We need the swinging arm that carries a drive wheel's gearmotor on a warehouse vehicle, one left and one right, 600 a year. Measure from its pivot, which is 45 mm above the floor. A pivot boss with a 25 mm seat is welded in there. The gearbox centre is 100 mm behind and 35 above; it has a 70 mm spigot and six M6 threads on an 84 mm circle, two of them level with its centre. The tyre starts 14 mm outboard of the gearbox flange. A coil spring presses down with up to 230 N, 203 mm behind the pivot, on a 40 mm seat whose underside is 17 above it and which is held by one M6 screw. The wheel pushes up with as much as 505 N. The arm swings 5° wheel-up and 6° wheel-down. Rubber buffers, 24 x 12 x 6 mm, then meet upright stops 25 mm ahead of and 26 mm behind the pivot, 89 mm above it.

Everything the arm holds lies in one plane, so it is a flat plate: 12 mm S235, laser-cut, which leaves 2 mm to the tyre. The two bores are finished in one set-up, since they fix the wheel's distance from its pivot.

The tail is 22 mm high. With 230 N acting 60 mm from the gearbox ring, it sees 230 x 60 / 968 = 14 MPa. The spring seat's M6 thread goes into the tail's top edge, 12 mm deep.

A horn rises above the pivot for the buffers. Its two faces lean by 5° and 6°, so each buffer lies flat on its stop at the end of the swing; at buffer height the horn is about 22 mm wide. The edge thread is at mid-thickness and both bores have a lead-in on each face, so the same piece serves left and right.

The model, in build123d:

```python
"""Rocker. It lies flat, with the vehicle's height along y. The origin is on the floor below the gearbox centre, and the front is -x."""

import math
from build123d import *

CLEAR = {3: 3.4, 4: 4.5, 5: 5.5, 6: 6.6}  # clearance holes
LEAD_IN = 0.5
BULKHEAD_X = 135
BULKHEAD_T = 10
WHEEL_D = 160
AXLE_Z = WHEEL_D / 2
PIVOT_X, PIVOT_Z = -100, 45  # low, so that braking shifts little load
ARM_T = 12
ARM_HUB_R = 52
ARM_EYE_R = 19
ARM_TAIL_X = 115
ARM_TAIL_Z = (40, 62)
GEARBOX_D = 70
GEARBOX_PCD = 84
BOSS_SEAT_D = 25
ARM_BUFFER = (24, 12, 2)
ARM_BUFFER_T = 6
DROOP, BUMP = 6, 5  # degrees: the wheel drops 11, or rises 9 and 2 more into its buffer
HORN_Z = 134
LUG_X = -70
LUG_T = 8
SPRING_X = 103
SEAT_TAP = 12
UP = (Align.CENTER, Align.CENTER, Align.MIN)
DOWN = (Align.CENTER, Align.CENTER, Align.MAX)


def ring_of(pcd, count, start=0, x=0, y=0):
    """Even places on a bolt circle about x, y."""
    angles = [math.radians(start + k * 360 / count) for k in range(count)]
    return [(x + pcd / 2 * math.cos(a), y + pcd / 2 * math.sin(a)) for a in angles]


def rod(d, z0, z1, places=((0, 0),), mode=Mode.ADD, plane=Plane.XY):
    with Locations(plane.offset(z0)):
        with Locations(*places):
            Cylinder(d / 2, z1 - z0, align=UP, mode=mode)


def bore(d, z0, z1, places=((0, 0),), plane=Plane.XY):
    rod(d, z0, z1, places, Mode.SUBTRACT, plane)


def mouth(d, z, places=((0, 0),), plane=Plane.XY):
    """The lead-in of a bore that opens upward at z."""
    with Locations(plane.offset(z)):
        with Locations(*places):
            Cone(d / 2, d / 2 + LEAD_IN, LEAD_IN, align=DOWN, mode=Mode.SUBTRACT)


def blind_threads(d, z, depth, places, plane=Plane.XY):
    """Tapped holes from the level z: upward for a positive depth, downward for a negative one."""
    for across, deep in ((d, depth), (d - {5: 0.8, 6: 1}[d], depth + math.copysign(3, depth))):
        bore(across, *sorted((z, z + deep)), places, plane)


LUG_H = ARM_BUFFER[0]
ARM_BORES = {GEARBOX_D: (0, AXLE_Z), BOSS_SEAT_D: (PIVOT_X, PIVOT_Z)}
ARM_SCREW_AT = ring_of(GEARBOX_PCD, 6, 0, 0, AXLE_Z)


def horn_face(stop_x, way, swing):
    """The seat of a buffer on the horn, with its x upward: after that swing the buffer lies flat on its stop."""
    at_stop = Plane((stop_x - way * ARM_BUFFER_T - PIVOT_X, 0, HORN_Z - PIVOT_Z), x_dir=(0, 0, 1), z_dir=(way, 0, 0))
    return Plane(Pos(PIVOT_X, 0, PIVOT_Z) * Rot(0, swing, 0) * at_stop.location)


HORN_FACES = [horn_face(BULKHEAD_T - BULKHEAD_X, -1, BUMP), horn_face(LUG_X - LUG_T / 2, 1, -DROOP)]

neck, top, keel = AXLE_Z + 20, HORN_Z + LUG_H / 2 + 2, PIVOT_Z - ARM_EYE_R
front, back = [lambda z, face=face: (face.origin.X + (z - face.origin.Z) * face.x_dir.X / face.x_dir.Z, z) for face in HORN_FACES]
with BuildPart() as rocker:
    with BuildSketch() as outline:
        with BuildLine():
            FilletPolyline((0, neck), back(neck), back(top), radius=10)
            Line(back(top), front(top))
            FilletPolyline(front(top), front(keel), (-40, keel), (0, AXLE_Z - ARM_HUB_R + 2), radius=ARM_EYE_R)
            Line((0, AXLE_Z - ARM_HUB_R + 2), (0, neck))
        make_face()
        with Locations((0, AXLE_Z)):
            Circle(ARM_HUB_R)
        with Locations((0, ARM_TAIL_Z[0])):
            Rectangle(ARM_TAIL_X, ARM_TAIL_Z[1] - ARM_TAIL_Z[0], align=(Align.MIN, Align.MIN))
        fillet([corner for corner in outline.vertices() if round(corner.Y) in ARM_TAIL_Z and 0 < corner.X < ARM_HUB_R], 12)
    extrude(amount=ARM_T, dir=(0, 0, 1))
    for d, (x, y) in ARM_BORES.items():  # a lead-in on each face, as it serves left and right
        bore(d, 0, ARM_T, [(x, y)])
        mouth(d, ARM_T, [(x, y)])
        mouth(d, 0, plane=Plane((x, y, 0), z_dir=(0, 0, -1)))
    bore(CLEAR[6], 0, ARM_T, ARM_SCREW_AT)
    blind_threads(6, -ARM_TAIL_Z[1], SEAT_TAP, [(SPRING_X, ARM_T / 2)], Plane.XZ)

result = rocker.part
```
